Each end of a linear axis's head needs a cover that also meets the moving beam's polyurethane buffers. Take the middle of the cover's lower edge as datum. The head is 96 mm wide, its top plate begins 74 mm up, and its two walls have M4 threads at x = ±43, 9 and 65 mm up. A beam 42 mm wide passes below and reaches 6 mm above the datum; the belt above it, 25 mm wide, reaches 12 mm. Buffers 8 mm across land at x = ±26, 4 mm up, with up to 620 N each, and solid blocks stand behind the cover from x = ±25 outward. The cover comes off for belt changes, with the beam in place. 800 a year.

Blocks behind the cover take the buffers' push, so the sheet only has to pass it on. A flat 5052-H32 blank, 3.04 mm thick, is enough. It is laser-cut, tumbled to take off the burrs, and anodised; there are no bends.

The outline fills the head's end, 96 x 74 mm. A notch 46 mm wide and 15 mm high, open at the bottom, leaves 2 mm beside the beam and 3 mm above the belt. Because it is open, the cover comes away without disturbing the beam.

The notch ends at x = 23 and a buffer begins at 22, so 1 mm of the buffer's edge overhangs. I accept that to keep the beam's side clearance.

Four 4.5 mm holes take the M4 screws.

The model, in CadQuery:

```python
"""End cover, drawn lying flat: y is up from the datum, z points outward from the face that lies on the walls."""

import cadquery as cq

CLEARANCE = {3: 3.4, 4: 4.5, 5: 5.5, 8: 9, 12: 13.5}
PLATE = 10  # thickness of the head's walls
HEAD_W = 96
WALL_X = (HEAD_W - PLATE) / 2
COVER_T = 3.04  # stock sheet
COVER_H, COVER_SCREW_IN = 74, 9
NOTCH_W, NOTCH_H = 46, 15
BOTH = (-1, 1)
COVER_ZS = (COVER_SCREW_IN, COVER_H - COVER_SCREW_IN)
COVER_HOLES = [(s * WALL_X, y) for s in BOTH for y in COVER_ZS]

notch = cq.Workplane("XY").box(NOTCH_W, NOTCH_H, COVER_T, centered=(True, False, False))
holes = cq.Workplane("XY").pushPoints(COVER_HOLES).circle(CLEARANCE[4] / 2).extrude(COVER_T)

cover = (
    cq.Workplane("XY")
    .box(HEAD_W, COVER_H, COVER_T, centered=(True, False, False))
    .cut(notch)
    .cut(holes)
)

result = cover
```
